When a two-finger gripper closes with nothing in it, the fingers need a firm, adjustable end to their travel. One of these parts sits on each finger, and the two meet at the gripper's middle plane, which is the datum.

- Finger's inner face: 27.5 mm from the middle plane when closed, with an M6 thread 9.5 mm deep, square to the plane.
- Beside it, the edge of a gripped pallet comes to 9 mm from the thread's axis.
- Setting is done with a spanner from the open space between the fingers, and must then hold.
- Past the closed position, the piston that drives the fingers has 0.5 mm left to its cover. Each finger moves as far as the piston. The jaws that carry the fingers strike each other sooner, when each is 0.25 mm past closed.
- A gripped pallet holds each finger 2 mm short of closed, and the noses must not meet then.
- Push: up to 833 N, with a light knock at each empty closing.
- Coolant mist and chips.

Need: 300 a year, two per gripper.

The two parts knock together end to end, so each has a 7 mm nose, induction hardened. Its face inside the 0.3 mm chamfer is 6.4 mm across, and 833 N makes 26 MPa on it.

A 10 mm hexagon just behind the nose puts the spanner in the open space. Its corners reach 5.8 mm from the axis, which leaves 3.2 mm to the pallet. Turning the part from 10 mm C45 hexagon bar gives the flats without milling.

The length is 35 mm: 27.5 mm to the finger and 7.5 mm in its thread. The M6 thread is 10.5 mm long and would let the stop go in another 2 mm, but beyond 0.25 mm the jaws strike each other before the noses meet. So both stops are screwed in by an eighth of a turn at most, which is 0.125 mm and leaves 0.25 mm between the jaws, or backed out by one turn at most. That is 1 mm, and leaves each nose 1 mm from the middle plane when a pallet is gripped. Thread locker keeps the setting. The shank between is 6 mm and plain.

The part in build123d (millimetres):

```python
"""Stop screw. The noses of the two meet when the gripper closes empty."""

import math
from build123d import *

EDGE = 0.3
LEAD_IN = 0.5
STOP_D, STOP_NOSE_D, STOP_NOSE_L, STOP_HEX, STOP_HEX_T = 6, 7, 3.3, 10, 3.2
STOP_L = 35
ON_BASE = (Align.CENTER, Align.CENTER, Align.MIN)


def rims(piece, *circles):
    """The round edges with these (diameter, z)."""
    return [edge for edge in piece.edges().filter_by(GeomType.CIRCLE)
            if any(math.dist((2 * edge.radius, edge.arc_center.Z), circle) < 1e-4 for circle in circles)]


with BuildPart() as stop:
    Cylinder(STOP_D / 2, STOP_L, align=ON_BASE)
    Cylinder(STOP_NOSE_D / 2, STOP_NOSE_L, align=ON_BASE)
    with BuildSketch(Plane.XY.offset(STOP_NOSE_L)):
        RegularPolygon(STOP_HEX / 2, 6, major_radius=False)
    extrude(amount=STOP_HEX_T)
    chamfer(rims(stop, (STOP_D, STOP_L)), LEAD_IN)
    chamfer(rims(stop, (STOP_NOSE_D, 0)), EDGE)

result = stop.part
```
